Between neighbouring columns of a two-high SFP cage stands an upright wall. It separates the modules, keeps the roof in line and lets the parts on either side hook into it. A router has ten, so 30,000 a year are needed.

Zero is the wall's mid-plane, the mouth and the board's surface; mm.
- Ports are 14 wide at 14.25 pitch.
- Roof underside z 25.15, top z 25.4, with slots 3.2 long at y 6/33/46.
- Floor plate 0.25 thick, back to y 36, with slots 1.4 long at y 10/28.
- Lugs of the port separators, 3 long and 0.25 thick, cross the wall at z 9.33 and 16.08, y 5/10/16/21/26/31.
- Rear flap's inner face at y 61.55.
- Board 3.2 thick, plated 1.0 holes at y 10/28/52; no soldering.

The pitch leaves exactly 0.25 mm between ports, so the wall is a flat blank of 0.25 mm nickel silver with no bends. At 30,000 a year a progressive die pays for itself and cuts every lug and notch in register.

The plate runs from the mouth to y 60.8, short of the rear flap, and fills the height between floor and roof. Three lugs, 3 mm long, rise into the roof's slots and end flush with its top.

Twelve notches let the separators' lugs through. Each is 3.2 × 0.45 mm, which gives 0.2 mm of play both ways, so the parts can be stacked sideways by hand.

Three pins go down into the board, the front two through the floor's slots. Each has an eye 1.2 mm wide with a slit in the middle. It closes in the 1.0 mm hole and grips without solder. At 2.5 mm long the pins do not come out below the board.

The part in FreeCAD (millimetres):

```python
"""Cage divider."""

import FreeCAD as App
import Part
from FreeCAD import Vector

FOIL = 0.25
SFP_H = 8.95
SFP_BAND = 7
SFP_L = 61.8
SFP_TOP = 2 * (SFP_H + FOIL) + SFP_BAND
SFP_MID = SFP_TOP / 2
PIN_Y = (10, 28, 52)
PIN_W = 1.2
PIN_L = 2.5
SLOT_PLAY = 0.2
LUG_W = 3
ROOF_LUG_Y = (6, 33, 46)
PLATE_LUG_Y = {-1: (5, 16, 26), 1: (10, 21, 31)}


def about(middle, size):
    return middle - size / 2, middle + size / 2


def both_sides(points):
    """A right half and its mirror image as one run of points."""
    return points + [(-x, y) for x, y in reversed(points)]


def cage_pins(ys=PIN_Y):
    """Press-fit pins, whose eyes close in the board's holes."""
    points = both_sides([(0.25, -PIN_L / 2), (PIN_W / 2, -0.2), (PIN_W / 2, 0.2), (0.45, 0.9), (0.45, PIN_L / 2 + 2 * FOIL)])
    outline = Part.makePolygon([Vector(-FOIL / 2, y, z) for y, z in points + points[:1]])

    r = 0.5 / 2
    h = (1.4 - 0.5) / 2
    top_right = Vector(-FOIL / 2, r, h)
    top_left = Vector(-FOIL / 2, -r, h)
    bottom_left = Vector(-FOIL / 2, -r, -h)
    bottom_right = Vector(-FOIL / 2, r, -h)
    eye = Part.Wire([
        Part.Arc(top_right, Vector(-FOIL / 2, 0, h + r), top_left).toShape(),
        Part.LineSegment(top_left, bottom_left).toShape(),
        Part.Arc(bottom_left, Vector(-FOIL / 2, 0, -h - r), bottom_right).toShape(),
        Part.LineSegment(bottom_right, top_right).toShape(),
    ])

    through = Vector(FOIL, 0, 0)
    pin = Part.Face(outline).extrude(through).cut(Part.Face(eye).extrude(through))
    return [pin.translated(Vector(0, y, -PIN_L / 2)) for y in ys]


divider = Part.makeBox(FOIL, SFP_L - 1, SFP_TOP - 2 * FOIL, Vector(-FOIL / 2, 0, FOIL))

roof_lugs = [
    Part.makeBox(FOIL, LUG_W, SFP_TOP - SFP_MID, Vector(-FOIL / 2, y - LUG_W / 2, SFP_MID))
    for y in ROOF_LUG_Y
]

slot_w = LUG_W + SLOT_PLAY
slot_h = FOIL + SLOT_PLAY
plate_slots = [
    Part.makeBox(2 * FOIL, slot_w, slot_h, Vector(-FOIL, y - slot_w / 2, z - slot_h / 2))
    for y in PLATE_LUG_Y[-1] + PLATE_LUG_Y[1]
    for z in about(SFP_MID, SFP_BAND - FOIL)
]

result = divider.multiFuse(cage_pins() + roof_lugs).cut(plate_slots).removeSplitter()
Part.show(result)
```
